Needed: a carrier for the gear motor that twists a robot's upper arm, inside a tube of 101 mm bore. Datum: the tube's axis and the face of the housing below; x points to the motor.
- Motor: 26 mm diameter, axis at x 36, front face 17 mm above the datum face; 12 mm pilot, four M3 threads on a 21 mm circle at 45 degrees.
- Its pinion starts 10.5 mm above the datum face.
- Housing: M4 threads at x ±34, y ±24.
- A second motor with its leads, 42 mm across, passes through on the tube's axis.
- A read head is fixed on the motor's side at x -32, y ±6 (3.2 mm holes). Its arm reaches down through the part, out to 23.7 mm from the axis.
- Structural plates pass at y +33 and y -39.
- Load: 4.7 N m of motor torque and 155 N of tooth force.

Between the motor's face and the pinion there are 6.5 mm. A 5 mm plate of 6061 fits with 1.5 mm to spare, and still takes countersunk M3 heads, so nothing stands up toward the gears.

The outline is 90 x 60 mm, trimmed to a 99.6 mm circle so that it enters the tube. Its long sides at y ±30 pass the nearer structural plate with 3 mm of air. The central hole is 48 mm: the second motor needs 42, but the read head's arm needs 47.4. That leaves 2 mm of metal beside the nearest countersinks.

A reamed 12 mm hole centres the motor. The housing below supports the end of its shaft and sets the gear mesh. Four 4.5 mm holes take the screws to the housing, over 12 mm spacers. Two M3 threads hold the read head. Milling does the outline, bores and countersinks from one side.

The model, in CadQuery:

```python
"""Motor plate. z runs down toward the housing: the motor's face is at z = 195, the datum face at z = 212, and DOWN points to the motor."""

import cadquery as cq

TUBE_D = 104
TUBE_T = 1.52
TUBE_BORE = TUBE_D - 2 * TUBE_T
CLEAR = {2.5: 2.9, 3: 3.4, 4: 4.5, 5: 5.5, 6: 6.6}
SINK = {3: 6.8, 4: 9.1, 6: 13.5}       # ISO 10642 countersinks

SPIGOT_D = TUBE_BORE - 0.36            # what the tube slides over
GEAR_MODULE = 1
WHEEL_TEETH = 48
PINION_TEETH = 24
GEAR_CENTRES = GEAR_MODULE * (WHEEL_TEETH + PINION_TEETH) / 2
MOTOR_PLATE_Z, MOTOR_PLATE_T, POSTS = 195, 5, (34, 24)
TWIST_MOTOR = {"pilot": 12, "pcd": 21, "count": 4, "start": 45}
TWIST_READER_SCREWS = [(-32, y) for y in (6, -6)]

blank = (
    cq.Workplane("XY", origin=(0, 0, MOTOR_PLATE_Z))
    .center(5, 0)
    .rect(90, 60)
    .extrude(MOTOR_PLATE_T)
)

plate = (
    cq.Workplane("XY", origin=(0, 0, MOTOR_PLATE_Z))
    .circle(SPIGOT_D / 2 - 0.5)
    .circle(24)
    .extrude(MOTOR_PLATE_T)
    .intersect(blank)
)

plate = (
    plate.faces(">Z")
    .workplane(origin=(0, 0, MOTOR_PLATE_Z + MOTOR_PLATE_T))
    .rarray(2 * POSTS[0], 2 * POSTS[1], 2, 2)
    .hole(4.5)
    .pushPoints(TWIST_READER_SCREWS)
    .hole(3)
    .center(GEAR_CENTRES, 0)
    .hole(TWIST_MOTOR["pilot"])
    .polarArray(TWIST_MOTOR["pcd"] / 2, TWIST_MOTOR["start"], 360, TWIST_MOTOR["count"])
    .cskHole(CLEAR[3], SINK[3], 90)
)

result = plate
```
